- The lower half of a drone's camera case. It carries the board and a lens drum that is tilted by hand.
- Datum: the board's centre, y aft, +x left; heights from the joint with the upper half, whose outline is 38.4 wide from y -37.3 to 33.
- Board: 32 x 42 mm, underside at -1.25. Four 2 mm screws come down through it at x ±10.5, y -16.5 and 16, to height -5.8.
- Lens drum: 11.4 mm across and 12 long, axis at y -30.4, height -6.2. Its 3 mm trunnions reach x ±8.3, each with a 3 x 1 mm O-ring against the drum for friction. It looks forward, level to 45° down. Two tabs at x ±4.7 point 8 mm aft and need a stop when level; their undersides are then 0.9 below the axis.
- At y -2: a microSD card (11 mm wide) on the left, a small cable plug on the right, both reached by fingertip.
- A 2.2 mm antenna lead leaves aft, on the joint.
- About 1 W of heat; 30,000 a year.

The drum enters from the side of the joint. Two upright saddles have slots 3.15 mm wide, open at the top, and their inner faces leave 0.8 mm beside the drum. The 1 mm rings are squeezed by a fifth there, and that friction holds the tilt. Two small posts stop the tabs when the lens is level.

In front, a window 12.5 mm wide runs through the nose and the floor, so the lens sees both ahead and down.

Four 4.2 mm bosses carry the board and take about 4.5 mm of screw thread. Card and plug have slots of their own in the sides, 14.6 and 12 mm wide. A round scoop around each lets a fingertip reach in. Four slits in the floor admit cooling air.

The part is ABS with 1.3 mm walls. The saddles and the slots for trunnions, card and plug open toward the joint. Scoops, window and floor slits widen the other way and are formed from outside, so two mould halves are enough.

The model, in CadQuery:

```python
"""Camera bottom. The board's centre is at x 0, y -42, and the joint with the upper half at z 110.5; +X is left, +Y aft, +Z up."""

import math
import cadquery as cq

DRAFT = 1
PILOT_D = 1.6
BOSS_D = 4.2
CAMERA_SEAM, CAMERA_WALL = 110.5, 1.3
CAMERA = [(0, -79.3), (14.5, -78.6), (18, -64), (19.2, -42), (17, -14), (0, -9)]
CAMERA_BOTTOM = [(111.5, -0.1, 0, -0.1), (CAMERA_SEAM, 0, 0.1, 0), (107, 0.7, 0.5, 1.8), (103.5, 2.3, 1.1, 6.5), (100.4, 4.6, 2, 17), (98.3, 7.4, 3.2, 31)]
CAMERA_SCREWS = [(x, y) for x in (-10.5, 10.5) for y in (-58.5, -26)]
CAMERA_BOARD, CAMERA_BOARD_Y, CAMERA_BOARD_Z = (32, 42, 1), -42, 109.25
CAMERA_PILOT_Z, PAST_CAMERA = 104, 96
CAMERA_VENTS, CAMERA_VENT = [(x, -55) for x in (-5.1, -1.7, 1.7, 5.1)], (1.6, 14)
CARD_Y, CARD_SLOT, SOCKET_SLOT = -44, (14.6, 3.2), (12, 4.6)  # left for a microSD card, 11 x 1, right for the lead's JST SH plug; down from the seam
SCOOP_X, SCOOP_R = 15.6, 9  # a fingertip's way to card and plug
EYE_Y = -72.4
EYE_Z = 104.3
EYE_W = 12
TAB_X = 4.7
TAB_L = 8
TAB_T = 1.8
TRUNNION_D = 3
SADDLE_GAP = 0.8
SADDLE_T = 1.5
STEM_D = 2.2
STEM_GRIP = 3


def tan(degrees):
    return math.tan(math.radians(degrees))


def both_sides(points):
    return [(side * x, y) for x, y in points for side in (1, -1)]


def symmetric(half):
    """A closed outline from its +X half."""
    return [*half, *((-x, y) for x, y in reversed(half) if x)]


def rounded(points, reach):
    """A closed outline in XY whose corners are blended over that reach."""
    pts = [cq.Vector(*p) for p in points]
    toward = lambda p, q: p + (q - p).normalized() * min(reach, 0.45 * (q - p).Length)
    corners = [(toward(p, a), p, toward(p, b)) for a, p, b in zip(pts[-1:] + pts, pts, pts[1:] + pts[:1])]
    return cq.Wire.assembleEdges([e for c, d in zip(corners, corners[1:] + corners[:1]) for e in (cq.Edge.makeBezier(list(c)), cq.Edge.makeLine(c[2], d[0]))])


def even(rows, count):
    """Rows of sizes at even steps, on curves through the given ones that never overshoot: a loft through uneven sections bulges."""
    steps = [math.hypot(b[0] - a[0], max(abs(v - u) for u, v in zip(a[1:], b[1:]))) for a, b in zip(rows, rows[1:])]
    rates = [[(v - u) / h for u, v in zip(a, b)] for a, b, h in zip(rows, rows[1:], steps)]
    slopes = [rates[0], *([2 * p * q / (p + q) if p * q > 0 else 0 for p, q in zip(a, b)] for a, b in zip(rates, rates[1:])), rates[-1]]
    out = []
    for i in range(count):
        s, k = i * sum(steps) / (count - 1), 0
        while k < len(steps) - 1 and s > steps[k]:
            s, k = s - steps[k], k + 1
        t, h = s / steps[k], steps[k]
        out.append(tuple((1 + 2 * t) * (1 - t) ** 2 * a + t * (1 - t) ** 2 * h * p + t * t * (3 - 2 * t) * b + t * t * (t - 1) * h * q for a, b, p, q in zip(rows[k], rows[k + 1], slopes[k], slopes[k + 1])))
    return out


def peg(at, tip, root, d, draft=0.6):
    """A round boss or core pin along Z, d across at its tip and growing toward its root."""
    wide = d + 2 * abs(root - tip) * tan(draft)
    return (
        cq.Workplane("XZ")
        .polyline([(0, tip), (d / 2, tip), (wide / 2, root), (0, root)])
        .close()
        .revolve(360, (0, 0, 0), (0, 1, 0))
        .translate((*at, 0))
    )


def pilot(at, tip, root, d):
    """The cored hole for a screw that cuts its own thread: d across at half its depth."""
    return peg(at, tip, root, d - abs(root - tip) * tan(0.6))


def pad(at, tip, root, w, l, r=0.0, draft=0.6):
    """A rib, pad or window along Z, w by l at its tip and growing toward its root."""
    grow = abs(root - tip) * tan(draft)
    sections = []
    for z, more in ((tip, 0), (root, grow)):
        section = cq.Sketch().rect(w + 2 * more, l + 2 * more)
        if r:
            section = section.vertices().fillet(r + more).reset()
        sections.append(section.moved(cq.Location((*at, z))))
    return cq.Workplane("XY").placeSketch(*sections).loft(ruled=True)


def rod(start, way, length, d):
    return cq.Workplane(obj=cq.Solid.makeCylinder(d / 2, length, cq.Vector(*start), cq.Vector(*way)))


def cut_all(body, tools):
    for tool in tools:
        body = body.cut(tool)
    return body


def dish(half, rows, wall=0.0, blend=6):
    """A bowl from a plan outline that draws in from row to row; it is cut off at its seam. With a wall, the room in it, which begins a little past the seam."""
    wide, front, rear, wires = max(x for x, _ in half), half[0][1], half[-1][1], []
    seam, rows = rows[1][0], even(rows, 14)
    for k, (z, *insets) in enumerate(rows):
        a, b = rows[max(k - 1, 0)], rows[min(k + 1, len(rows) - 1)]
        dx, d0, d1 = (inset + wall * math.hypot(1, (b[i] - a[i]) / (b[0] - a[0])) for i, inset in enumerate(insets, 1))
        points = [(x * (wide - dx) / wide, front + d0 + (y - front) * (1 - (d0 + d1) / (rear - front)), z) for x, y in symmetric(half)]
        wires.append(rounded(points, blend))
    bowl = cq.Workplane(obj=cq.Solid.makeLoft(wires))
    level = rows[-1][0] + wall if wall else seam
    above = cq.Workplane("XY", origin=(0, 0, level)).box(100, 200, 50, centered=(True, True, False))
    return bowl.intersect(above) if wall else bowl.cut(above)


SADDLE_X = EYE_W / 2 + SADDLE_GAP + SADDLE_T / 2
STEM_Y = CAMERA_BOARD_Y + CAMERA_BOARD[1] / 2 - STEM_GRIP


def eye_window():
    return pad((0, EYE_Y - 3), CAMERA_SEAM + 1, PAST_CAMERA, EYE_W + 0.5, 14.6)


def camera_shell(rows, wall=0.0):
    """One half of the case, with a finger scoop in each side; with a wall, the room in it."""
    scoops = [peg(at, CAMERA_SEAM + 2, CAMERA_SEAM - 14, 2 * (SCOOP_R + wall), DRAFT) for at in both_sides([(SCOOP_X + SCOOP_R, CARD_Y)])]
    return cut_all(dish(CAMERA, rows, wall), scoops)


def side_slots():
    return [pad((side * (SCOOP_X + 1), CARD_Y), CAMERA_SEAM - depth, CAMERA_SEAM + 1, 8, width, draft=DRAFT) for side, (width, depth) in ((1, CARD_SLOT), (-1, SOCKET_SLOT))]


def camera_vents():
    return [pad(at, CAMERA_BOTTOM[-1][0] + CAMERA_WALL + 1.2, PAST_CAMERA, *CAMERA_VENT, 0.7, 2) for at in CAMERA_VENTS]


def stem_seat():
    return rod((0, STEM_Y, CAMERA_SEAM), (0, 1, 0), 20, STEM_D)


saddles = [pad((side * SADDLE_X, EYE_Y - 1.5), EYE_Z + 3.5, PAST_CAMERA, SADDLE_T - 0.06, 12) for side in (1, -1)]
saddles += [pad((side * TAB_X, EYE_Y + TAB_L - 0.8), EYE_Z - TAB_T / 2, PAST_CAMERA, 1.2, 2.4) for side in (1, -1)]
bosses = [peg(at, CAMERA_BOARD_Z, PAST_CAMERA, BOSS_D) for at in CAMERA_SCREWS]
room = cut_all(camera_shell(CAMERA_BOTTOM, CAMERA_WALL), [*saddles, *bosses])

bottom = cut_all(camera_shell(CAMERA_BOTTOM), [room, eye_window(), *side_slots(), *camera_vents(), stem_seat()])
reach = 2 * SADDLE_X + SADDLE_T + 0.4
bottom = bottom.cut(rod((-reach / 2, EYE_Y, EYE_Z), (1, 0, 0), reach, TRUNNION_D + 0.15))
bottom = bottom.cut(pad((0, EYE_Y), EYE_Z, CAMERA_SEAM, reach, TRUNNION_D + 0.15, draft=1))
bottom = cut_all(bottom, [pilot(at, CAMERA_PILOT_Z, CAMERA_SEAM, PILOT_D) for at in CAMERA_SCREWS])

result = bottom
```
